The operator's controls on a warehouse robot sit in a panel that fills a window in its front cover. The window is 429 mm wide, from 70 to 172 mm above the floor, with 16 mm upper corners. The cover is 3.5 mm thick; its skin has a radius of 375 mm about the robot's centre at the window's foot and leans in by 1.5°. Up to 86 mm above the floor the window lies between the lenses of two lights, which are bonded inside the cover up to 95 mm.

The panel holds four fittings with 19 mm threads, and three with 22 mm threads: a stop button standing 26.5 mm proud, a charging socket 13 mm and a data port 10 mm. All are clamped by nuts up to 25 mm across. A soft cap, 90 × 27 mm, closes a spare opening low in the middle. Nothing may stand out beyond the bumper, at a radius of 388 mm. 400 panels a year, indoors, handled daily.

Nuts need flat seats, but the skin is curved, and the stop button would stick out past the bumper if it stood on it. The panel therefore has recesses with flat floors, turned 16.3° and 28.2° from straight ahead. Most lie 362 mm from the robot's centre; the stop button's lies at 350 mm, so its head ends at 376.5 mm.

This shape, with a near-constant 3 mm wall, suits injection-moulded ABS. The recesses all open straight forward with at least 1° of draft, so the mould needs no slides for them. The control holes stand square to their slanted seats, and so they are drilled afterwards in a jig: four of 19.2 mm and three of 22.3 mm.

The face sits flush in the window with a gap of 0.5 mm at the top and, as its sides are drafted, 0.8 mm there. Behind it an 8 mm lap runs along the cover's inside, from 97 mm above the floor so that it clears the lenses, and is bonded there. The spare opening is 87 × 24 mm, which leaves the cap a 1.5 mm rim to rest on.

The model, in CadQuery:

```python
"""Front panel."""

import math
import cadquery as cq

HALF_WIDTH, BODY_R, CORNER_R = 270, 375, 100
COVER_Z = 70
TOP_Z = 229
GAP = 0.5
COVER_WALL = 3.5
COVER_DRAFT = 1.5
SHELF_Z = 186
BROW_Y = 286
LIGHT_TOP = 86
LENS_LAP = 9
PANEL_X, PANEL_TOP, PANEL_CORNER, PANEL_WALL, PANEL_LAP, PANEL_STEP = 214.5, 172, 16, 3, 8, 3
RECESS_X, RECESS_Z, WELL_Z, RECESS_BLEND = (66, 150, 199), 131, 93, 1.5
BUTTON_SEAT, PORT_SEAT, STOP_SEAT = (16.3, 362), (28.2, 362), (28.2, 350)
BUTTON_PITCH, BUTTON_Z, PORT_Z, BUTTON_HOLE, PORT_HOLE = 35, 153, 112, 19.2, 22.3
FLAP_W, FLAP_H, FLAP_Z, FLAP_CORNER, FLAP_Y = 90, 27, 95, 11, 367
SIDES = (1, -1)
INWARD = cq.Plane(origin=(0, 0, 0), xDir=(-1, 0, 0), normal=(0, 1, 0))  # into the panel, z up


def tan(degrees):
    return math.tan(math.radians(degrees))


def corners(a, b, x=0, y=0):
    return [(x + a, y + b), (x - a, y + b), (x - a, y - b), (x + a, y - b)]


def pair(x, y):
    return [(x, y), (-x, y)]


def mirrored(half):
    """The points of one half, and their mirror images about x = 0."""
    return [*half, *[(-p[0], *p[1:]) for p in reversed(half) if p[0]]]


def shape(points, radius=0):
    """A polygon; a point's third number, or else radius, rounds that corner."""
    outline = [p[:2] for p in points]
    sketch = cq.Sketch().polygon([*outline, outline[0]])
    for p in points:
        r = p[2] if len(p) > 2 else radius
        if r:
            corner = cq.selectors.NearestToPointSelector((p[0], p[1], 0))
            sketch = sketch.reset().vertices(corner).fillet(r)
    return sketch.reset()


def prism(sketch, z0, z1, on="XZ", taper=0):
    """A sketch, extruded from z0 to z1 along the plane's normal; a taper narrows it toward z1."""
    return cq.Workplane(on).workplane(offset=z0).placeSketch(sketch).extrude(z1 - z0, taper=taper)


def plan(half, radius, corner, inset=0):
    return (
        cq.Sketch()
        .circle(radius - inset)
        .rect(2 * (half - inset), 3 * radius, mode="i")
        .vertices()
        .fillet(corner - inset)
        .reset()
    )


def lean(z):
    return (z - COVER_Z) * tan(COVER_DRAFT)


def flank(inset, z0=COVER_Z - 20, z1=TOP_Z):
    """The leaning wall of the covers as a solid."""
    return prism(plan(HALF_WIDTH, BODY_R, CORNER_R, inset + lean(z0)), z0, z1, "XY", COVER_DRAFT)


def panel_window(grow=0, foot=COVER_Z - 30):
    return shape(mirrored([(PANEL_X + grow, foot), (PANEL_X + grow, PANEL_TOP + grow, PANEL_CORNER + grow)]))


def seat(which, side=1):
    """A flat seat in the panel: x along it, y up, z outward."""
    angle, distance = which
    ahead, out = math.cos(math.radians(angle)), math.sin(math.radians(angle))
    return cq.Plane(
        origin=(side * out * distance, -ahead * distance, 0),
        xDir=(ahead, side * out, 0),
        normal=(side * out, -ahead, 0),
    )


BUTTONS = pair(BUTTON_PITCH / 2, BUTTON_Z)


def pocket(points, mouth, floors, grow):
    """A drafted recess on the -x side, open toward -y and closed by flat seats; points are (distance from the middle, z, radius, way in x, way in z)."""
    edge = [(x + i * grow, z + j * grow, max(r + grow, 1) if r > 0 else max(-r - grow, 1)) for x, z, r, i, j in points]
    ground = (
        cq.Workplane("XY")
        .box(2 * BODY_R, BODY_R + 20, TOP_Z, centered=(True, False, False))
        .translate((0, -BODY_R - 20, 0))
    )
    for floor in floors:
        outside = cq.Workplane(seat(floor, -1)).workplane(offset=-grow).rect(4 * BODY_R, 4 * BODY_R).extrude(BODY_R)
        ground = ground.cut(outside)
    return prism(shape(edge), -mouth, 75 - mouth, INWARD, taper=1).cut(ground)


def panel_hollows(grow):
    """What the panel's face is sunk by (grow 0), or its back raised by."""
    (x0, x1, x2), top = RECESS_X, PANEL_TOP + 1
    recess = [(x0, top, 1.5, -1, 1), (x0, RECESS_Z, 4, -1, -1), (x1, RECESS_Z, -5, -1, -1), (x1, WELL_Z, 7, -1, -1), (x2, WELL_Z, 7, 1, -1), (x2, top, 1.5, 1, 1)]
    deep = [(x1, top - 1.5, 1.5, -1, 1), (x1, RECESS_Z + 2, 5, -1, -1), (x2 - 2, RECESS_Z + 2, 1.5, 1, -1), (x2 - 2, top - 1.5, 1.5, 1, 1)]
    hollows = pocket(recess, 372, (BUTTON_SEAT, PORT_SEAT), grow).union(pocket(deep, 350, (STOP_SEAT,), grow))
    ease = grow * tan(30)
    mouth = shape(mirrored([(48.5 + ease, FLAP_Z - 21 - ease), (60 + ease, FLAP_Z + 22 + ease)]), 7 + ease)
    middle = prism(mouth, grow - FLAP_Y - 9, grow - FLAP_Y, INWARD, taper=30)
    return hollows.mirror("YZ", union=True).union(middle)


def flap_outline(grow=0):
    return shape(corners(FLAP_W / 2 + grow, FLAP_H / 2 + grow, 0, FLAP_Z), FLAP_CORNER + grow)


def is_rim(edge):
    """Whether an edge is where a hollow meets the panel's face."""
    at = edge.positionAt(0.5)
    on_face = abs(math.hypot(at.x, at.y) + lean(at.z) - BODY_R) < 0.05
    return on_face and abs(at.x) < PANEL_X and COVER_Z < at.z < SHELF_Z


def panel_front():
    """All that lies behind the panel's face, within its outline, and the lap that reaches past it."""
    hollows = panel_hollows(0)
    side = PANEL_X - GAP - 0.05
    sides = shape(mirrored([(side, -BROW_Y), (side - 100 * tan(0.7), -BROW_Y - 100)]))
    face = (
        flank(0)
        .cut(hollows)
        .edges()
        .filter(is_rim)
        .fillet(RECESS_BLEND)
        .intersect(prism(panel_window(-GAP, COVER_Z), BROW_Y - 10, BODY_R + 10))
        .intersect(prism(sides, 0, TOP_Z, "XY"))
    )
    lap = (
        flank(COVER_WALL + 0.1)
        .intersect(prism(panel_window(PANEL_LAP, LIGHT_TOP + LENS_LAP + 2), BROW_Y - 10, BODY_R + 10))
        .cut(hollows)
    )
    return face.union(lap)


def panel_back():
    """The room behind the panel."""
    return (
        flank(PANEL_WALL)
        .intersect(prism(panel_window(-PANEL_STEP), 0, BODY_R + 10))
        .union(flank(COVER_WALL + 2.6))
        .cut(panel_hollows(PANEL_WALL))
    )


def bore(d, at, on):
    """Drills for holes through the panel's wall at a seat."""
    return cq.Workplane(on).workplane(offset=-PANEL_WALL - 1).pushPoints(at).circle(d / 2).extrude(PANEL_WALL + 2)


FLAP_LIP = 1.5

panel = (
    panel_front()
    .cut(panel_back())
    .cut(prism(flap_outline(-FLAP_LIP), FLAP_Y - PANEL_WALL - 1, FLAP_Y + 0.01))
)
for s in SIDES:
    panel = panel.cut(bore(BUTTON_HOLE, BUTTONS, seat(BUTTON_SEAT, s)))
    panel = panel.cut(bore(PORT_HOLE, [(0, PORT_Z)], seat(PORT_SEAT, s)))
panel = panel.cut(bore(PORT_HOLE, [(0, BUTTON_Z)], seat(STOP_SEAT, -1)))

result = panel
```
